When a large book-like bag is being shut, the user needs both hands for its long closing flaps. This tab holds the cover in place meanwhile. It is sewn to the face of the cover at the open edge, on a hemmed strip of cloth, and reaches round to a loop tape on the back of the other leaf. The two faces are 48 mm apart and the other leaf is 9.5 mm thick. The loop tape is 25 mm wide and starts 5 mm in from that leaf's edge. A handle in the gap adds about 12 mm to the way round. While the bag is open the tab should not dangle far beyond the edge. It works by hand, outdoors, with 1,000 needed a year.

Hook tape does the closing in one piece, with no cloth backing to sew. I choose a 50 mm width, which gives 50 x 25 mm of grip across the loop tape and is easy to find by feel.

From the cover's edge to the far side of the loop tape is 48 + 9.5 + 12 + 5 + 25 = about 100 mm. The free length is 110 mm, so the tab covers the loop tape fully and leaves a short end to pull. Another 25 mm is sewn down on the cover.

With the bag open, the last 35 mm is folded back on itself round a 3 mm bend. The tab then stands out 70 mm instead of 110. The hooks look away from the cover to meet the loop tape, so in a plain fold they lie on hooks, which do not grip, and the tab springs out to its full 110 mm. I therefore have a 50 x 25 mm piece of loop tape sewn across its hook side, from 35 to 60 mm beyond the cover's edge. The folded end is pressed down on it and held. The piece stays clear of the closing grip, which starts 48 + 9.5 + 5 = 62.5 mm from the cover's edge even where no handle lengthens the way. Tape 2 mm thick takes that fold without a crease. It is cut to length from stock.

CAD program (FreeCAD, mm):

```python
"""Closing tab. Hook tape: it reaches the side's loop tape, and holds the cover while the flaps are wrapped round.
A piece of loop tape sewn across it holds its folded end while the bag is open."""

import FreeCAD as App
import Part
from FreeCAD import Vector

TAPE_T, TAPE_R = 2, 3  # hook-and-loop tape, and its folds
TAB_W = 50
TAB_OUT = 70
TAB_LAP, TAB_LEG = 25, 35  # sewn down, and folded back while the bag is open
LOOP_AT, LOOP_W, LOOP_HOOKS = 35, 25, 0.3  # loop piece: from the cover's edge, its width, and the hooks' room over it

outer_r = TAPE_R + TAPE_T / 2
inner_r = TAPE_R - TAPE_T / 2
bend_x = TAB_OUT - outer_r
top = 2 * outer_r
loop_end, loop_top = LOOP_AT + LOOP_W, 2 * TAPE_T
leg_z = loop_top + LOOP_HOOKS  # underside of the folded end, pressed down on the loop piece


def pt(x, z):
    return Vector(x, -TAB_W / 2, z)


bottom = Part.makePolygon([pt(-TAB_LAP, 0), pt(bend_x, 0)])
outer_bend = Part.Arc(pt(bend_x, 0), pt(TAB_OUT, outer_r), pt(bend_x, top)).toShape()
leg = Part.makePolygon([
    pt(bend_x, top),
    pt(loop_end, leg_z + TAPE_T),
    pt(bend_x - TAB_LEG, leg_z + TAPE_T),
    pt(bend_x - TAB_LEG, leg_z),
    pt(loop_end, leg_z),
    pt(bend_x, top - TAPE_T),
])
inner_bend = Part.Arc(pt(bend_x, top - TAPE_T), pt(bend_x + inner_r, outer_r), pt(bend_x, TAPE_T)).toShape()
upper = Part.makePolygon([
    pt(bend_x, TAPE_T),
    pt(loop_end, TAPE_T),
    pt(loop_end, loop_top),
    pt(LOOP_AT, loop_top),
    pt(LOOP_AT, TAPE_T),
    pt(-TAB_LAP, TAPE_T),
    pt(-TAB_LAP, 0),
])

profile = Part.Wire(bottom.Edges + [outer_bend] + leg.Edges + [inner_bend] + upper.Edges)
result = Part.Face(profile).extrude(Vector(0, TAB_W, 0))
Part.show(result)
```
